We need the piece that carries a juicer's motor from four rubber dampers. Take the motor's axis and its flat upper face as datum. The face has four M4 threads on a 38 mm radius, at 45, 135, 225 and 315 degrees. The motor's 56 mm end frame rises through the middle, and cooling air needs everything inside 33 mm radius left open. The dampers sit on a 58 mm radius at 0, 90, 180 and 270 degrees. Each has a 10 mm neck under a 14 mm shoulder, and its groove will be cut to suit your part. Two 7 mm bosses pass your level, centred at x -27, y ±59. The load is 80 N of thrust, up to 30 mm off the axis, plus 20 N of weight and 0.7 N m of torque. The air is warm and may be damp. We build 100,000 a year.

All the interfaces lie in one plane, so a flat plate does the job and needs no bends. I choose galvanised mild steel, 1.5 mm thick, pierced and blanked in one compound die.

A square set at 45 degrees puts a corner at each damper. It measures 104 mm across, and its 11 mm corner radii are concentric with the 10 mm damper holes, leaving 6 mm of metal round each. The sides pass the two bosses by 5 mm.

The 66 mm bore keeps the air path open. The 4.5 mm screw holes leave 2.75 mm to the bore.

With the thrust 30 mm off the axis, the worst damper takes 25 + 80 x 30 / 116 = 46 N, 31 mm out from the line through the nearest two screws. There the section is about 46 mm wide after the holes, so the stress is 46 x 31 / (46 x 1.5² / 6) = 83 MPa, below the yield of mild steel.

The part in CadQuery (millimetres):

```python
"""Motor bracket."""

from math import cos, radians, sin
import cadquery as cq

MOUNT_T = 1.5
MOUNT_R = 58
MOUNT_EAR = 11
MOUNT_BORE = 66
MOTOR_BOLT_R = 38
DAMPER_NECK = 10
MOUNTS = [(MOUNT_R * cos(radians(a)), MOUNT_R * sin(radians(a))) for a in range(0, 360, 90)]
MOTOR_BOLTS = [(MOTOR_BOLT_R * cos(radians(a)), MOTOR_BOLT_R * sin(radians(a))) for a in range(45, 360, 90)]

across = MOUNT_R * 2 ** 0.5 + 2 * MOUNT_EAR

result = (
    cq.Workplane("XY")
    .rect(across, across)
    .extrude(MOUNT_T)
    .edges("|Z")
    .fillet(MOUNT_EAR)
    .rotate((0, 0, 0), (0, 0, 1), 45)
    .faces(">Z")
    .workplane(origin=(0, 0, MOUNT_T))
    .hole(MOUNT_BORE)
    .pushPoints(MOUNTS)
    .hole(DAMPER_NECK)
    .pushPoints(MOTOR_BOLTS)
    .hole(4.5)
)
```
